This shaft carries an antenna positioner's azimuth rotation up through a standing column, from a worm wheel's hub at the bottom to the neck of the head, and its twist counts toward an allowed lost motion of 0.1 deg. From its lower end, a 35 × 72 × 17 bearing sits at 0 to 17 mm, the hub with a 35 mm bore at 17 to 66, a second such bearing at 465 to 482, and the aluminium neck with a 35 mm bore at 482 to 563, held down by an M30 × 1.5 nut 11 high; hub and neck have 10 mm keyways, and the hub must have no play at all. The drive gives 20 N m, its stops bear 45 N m, a 100 N push acts 432 mm above the upper bearing, and a tube of 73 mm inside surrounds the free length; weight should be kept down, and 20 are made yearly.

Twist, more than strength, sizes the free length. At 20 N m a 35 mm shaft would wind up 0.053 deg between its keys. With 42 mm between the bearings it is 0.029 deg. The larger diameter also gives the upper bearing its shoulder.

The push bends the shaft with 43 N m at the upper bearing: 11 MPa in a 35 mm section with a 20 mm bore. The bore runs right through and takes out 1.4 kg.

C45 is turned, keyed and ground. Each 35 mm length has its own fit: 0.01 mm over for the bearings, 0.04 mm over for the hub, which is shrunk on so that its key has no play to take up, and 0.04 mm under for the neck, which slides on. At 45 N m the upper key presses the neck's aluminium with 2,570 N on 66 mm², or 39 MPa. A groove behind the M30 thread lets the tool run out.

The part in FreeCAD (millimetres):

```python
"""Spindle, upright along z; z = 0 lies 12 mm above its lower end."""

import FreeCAD as App
import Part
from FreeCAD import Vector

LEAD_IN = 0.5
RELIEF = (2, 0.8)  # width and depth of the groove behind a thread, in pitches
SLIP = 0.02  # off a shaft that slides into its hub; twice that on the spindle
GRIP = 0.01  # on a journal that carries a bearing's inner ring (m5)
SHRINK = 0.04  # on the spindle, under the hub that is shrunk onto it
MAIN_BEARING = (35, 72, 17)  # 7207 angular contact, azimuth
LARGE_KEY = (10, 8, 32, 5)
NECK_NUT = (30, 1.5, 44, 11)
SHIM = (56, 71.8, 1)
BLOCK_H = 28
BED_Z = 8
SEAT_H = 60
RAIL_Z = BED_Z + SEAT_H
CARRIAGE_Z, CARRIAGE_T = RAIL_Z + BLOCK_H, 16
CARRIAGE_TOP = CARRIAGE_Z + CARRIAGE_T
CARRIAGE_SEAT = 12
TOP_Z = 580
CAP_RECESS = 3
SPINDLE_D, SPINDLE_BORE = 42, 20
YOKE_Z = 660
NECK_PILOT = (46, 3)
NECK_Z = TOP_Z + CAP_RECESS - SHIM[2]
HUB_TOP = 54
HUB_KEY_Z = 28
CASE_RECESS = MAIN_BEARING[2] - CARRIAGE_SEAT


def stepped(start, steps):
    """The (radius, z) line of a shaft: steps are (diameter, z where it ends), and each edge has its lead-in."""
    line = [(steps[0][0] / 2 - LEAD_IN, start), (steps[0][0] / 2, start + LEAD_IN)]
    for (d, z), (next_d, _) in zip(steps, steps[1:]):
        r, next_r = d / 2, next_d / 2
        if abs(next_r - r) <= LEAD_IN:
            line += [(r, z), (next_r, z + LEAD_IN)]
        elif next_r > r:
            line += [(r, z), (next_r - LEAD_IN, z), (next_r, z + LEAD_IN)]
        else:
            line += [(r, z - LEAD_IN), (r - LEAD_IN, z), (next_r, z)]
    d, end = steps[-1]
    return line + [(d / 2, end - LEAD_IN), (d / 2 - LEAD_IN, end)]


def turned(outside, inside):
    """Revolves the section between two such lines about z."""
    points = [Vector(r, 0, z) for r, z in outside + inside[::-1]]
    section = Part.Face(Part.makePolygon(points + points[:1]))
    return section.revolve(Vector(0, 0, 0), Vector(0, 0, 1), 360)


def relief(m, pitch, start):
    """The run-out groove behind a thread."""
    base, width = Vector(0, 0, start), RELIEF[0] * pitch
    ring = Part.makeCylinder(m / 2, width, base)
    return ring.cut(Part.makeCylinder(m / 2 - RELIEF[1] * pitch, width, base))


def key_seat(key, shaft_d, z):
    """A closed keyway on the +x side of a shaft."""
    width, height, length, depth = key
    x, r = shaft_d / 2 - depth, width / 2
    low, high = z - length / 2, z + length / 2
    a, b = Vector(x, r, low + r), Vector(x, r, high - r)
    c, d = Vector(x, -r, high - r), Vector(x, -r, low + r)
    slot = Part.Wire([
        Part.LineSegment(a, b).toShape(),
        Part.Arc(b, Vector(x, 0, high), c).toShape(),
        Part.LineSegment(c, d).toShape(),
        Part.Arc(d, Vector(x, 0, low), a).toShape(),
    ])
    return Part.Face(slot).extrude(Vector(height, 0, 0))


SPINDLE_FOOT, SPINDLE_SHOULDER = -CARRIAGE_SEAT, NECK_Z - MAIN_BEARING[2] - CARRIAGE_TOP
SPINDLE_THREAD = YOKE_Z + NECK_PILOT[1] - 2 - CARRIAGE_TOP
SPINDLE_END = SPINDLE_THREAD + NECK_NUT[3] + 4
SPINDLE_KEYS = (HUB_KEY_Z, SPINDLE_THREAD - 35)
SPINDLE_OUTSIDE = stepped(SPINDLE_FOOT, [(MAIN_BEARING[0] + GRIP, CASE_RECESS), (MAIN_BEARING[0] + SHRINK, HUB_TOP), (SPINDLE_D, SPINDLE_SHOULDER),
                                         (MAIN_BEARING[0] + GRIP, SPINDLE_SHOULDER + MAIN_BEARING[2]), (MAIN_BEARING[0] - 2 * SLIP, SPINDLE_THREAD), (NECK_NUT[0], SPINDLE_END)])

spindle = turned(SPINDLE_OUTSIDE, [(SPINDLE_BORE / 2, SPINDLE_FOOT), (SPINDLE_BORE / 2, SPINDLE_END)])
spindle = spindle.cut(relief(*NECK_NUT[:2], SPINDLE_THREAD))
for z in SPINDLE_KEYS:
    spindle = spindle.cut(key_seat(LARGE_KEY, MAIN_BEARING[0], z))

result = spindle.removeSplitter()
Part.show(result)
```
